A wall cabinet for switchgear carries its equipment on a mounting plate. Near each corner of the cabinet's back, one fixing point holds that plate inside and a wall bracket outside.

- Cabinet back: steel, 1.5 mm, with a 10 mm hole at each point. The part is fitted from inside and must not turn when its nut is tightened.
- Mounting plate: 2.5 mm thick, 9 mm holes. Its rear face stands 13 mm in front of the back's inner face. It is held by an M8 washer (1.6 mm) and nut (6.8 mm).
- Wall bracket: lies flat on the back's outer face. Its M6 screw reaches 7.3 mm forward of that face.
- Nothing may stand out behind the back.
- Load: plate and equipment weigh about 25 kg, the whole cabinet 60 kg; assume that the two upper points carry it all.
- The cabinet is sealed, so no passage may lead through.
- Earth: the cabinet is painted, and its body is earthed from the mounting plate through these points.
- 4,000 a year.

One turned piece does both jobs: an M8 stud in front and an M6 thread behind, on one axis.

The 16 mm body is 13 mm long, so its shoulder sets the plate's distance. The M8 thread runs 14 mm beyond it; plate, washer and nut take 10.9. A 9.9 mm spigot centres the part in the 10 mm hole for welding. It is 1 mm long in 1.5 mm sheet, so it stays below the outer face.

The M6 thread is 10 mm deep from the spigot's end, and the screw uses 6.8 of it. The drilled hole ends 2 mm short of the shoulder, so it stays blind and the cabinet stays sealed.

S235 welds readily and is strong enough: 125 N at 14.25 mm from the weld face gives 1.8 N m, under 5 MPa in the body. Behind, half the cabinet is 300 N across the M6 screw's 20 mm², or 15 MPa.

The part stays bare, for it joins the plate's earth to the cabinet: shoulder and threads are masked before the cabinet is painted. Paint on them could leave the body without earth.

CAD program (CadQuery, mm):

```python
"""Plate stud. Welded over a hole in the back, which centres it: M8 for the mounting plate, M6 from behind for a wall bracket."""

import cadquery as cq

M4 = 4
M6 = 6
M8 = 8
TAP_DRILL = {M4: 3.3, M6: 5}
STUD_D = 16
STUD_H = 13
STUD_HOLE = 10
STUD_THREAD, STUD_LEAD, STUD_TAPPED, STUD_DRILLED, STUD_SPIGOT = 14, 0.8, 10, 12, (STUD_HOLE - 0.1, 1)

spigot, long = STUD_SPIGOT
result = (
    cq.Workplane("XY")
    .circle(STUD_D / 2)
    .extrude(STUD_H)
    .faces(">Z")
    .workplane()
    .circle(M8 / 2)
    .extrude(STUD_THREAD)
    .faces(">Z")
    .edges()
    .chamfer(STUD_LEAD)
    .faces("<Z")
    .workplane()
    .circle(spigot / 2)
    .extrude(long)
    .faces("<Z")
    .workplane()
    .hole(M6, STUD_TAPPED)
    .faces("<Z")
    .workplane()
    .hole(TAP_DRILL[M6], STUD_DRILLED)
)
```
